- Lets a screw hold a soft urethane buffer without crushing it or working loose.
- The buffer's web is 5 mm thick, with a 6.6 mm hole, and lies on a flat aluminium plate.
- Screw: M4 button head, 7.6 mm across, pulling with about 3 kN.
- The hole lies in a pocket, 5.5 mm from the nearest side.
- The web must be lightly pinched, so that the buffer doesn't rattle.
- Knocks and oil mist.
- 1,800 a year.

Urethane creeps under a screw head, and the screw would soon be loose. The pull has to pass through metal, so this is a flanged sleeve that stands on the plate.

The shank is 4.8 mm long in a 5 mm web. When it meets the plate, the flange has squeezed the urethane by 0.2 mm and can go no further.

With 6.5 mm outside and a 4.3 mm bore, the shank has 18.7 mm² of section, and 3 kN gives 160 MPa, which 303 stainless carries. The 10 mm flange, 1.2 mm thick, overlaps the hole by 1.7 mm all round and clears the pocket's side by 0.5 mm.

At 1,800 a year it is turned and drilled straight off the bar, and needs no plating.

The part in FreeCAD (millimetres):

```python
"""Bumper ferrule."""

import FreeCAD as App
import Part
from FreeCAD import Vector

BUMPER_WEB = 5
FERRULE_D, FERRULE_L, FERRULE_HEAD, FERRULE_T, FERRULE_BORE = 6.5, BUMPER_WEB - 0.2, 10, 1.2, 4.3  # the screw clamps on steel
LEAD_IN = 0.1

shank, head = FERRULE_D / 2, FERRULE_HEAD / 2

ferrule = Part.makeCone(shank - LEAD_IN, shank, LEAD_IN)
ferrule = ferrule.multiFuse([
    Part.makeCylinder(shank, FERRULE_L - LEAD_IN, Vector(0, 0, LEAD_IN)),
    Part.makeCylinder(head, FERRULE_T, Vector(0, 0, FERRULE_L)),
]).removeSplitter()
ferrule = ferrule.cut(Part.makeCylinder(FERRULE_BORE / 2, FERRULE_L + FERRULE_T + 2, Vector(0, 0, -1)))

result = ferrule
Part.show(result)
```
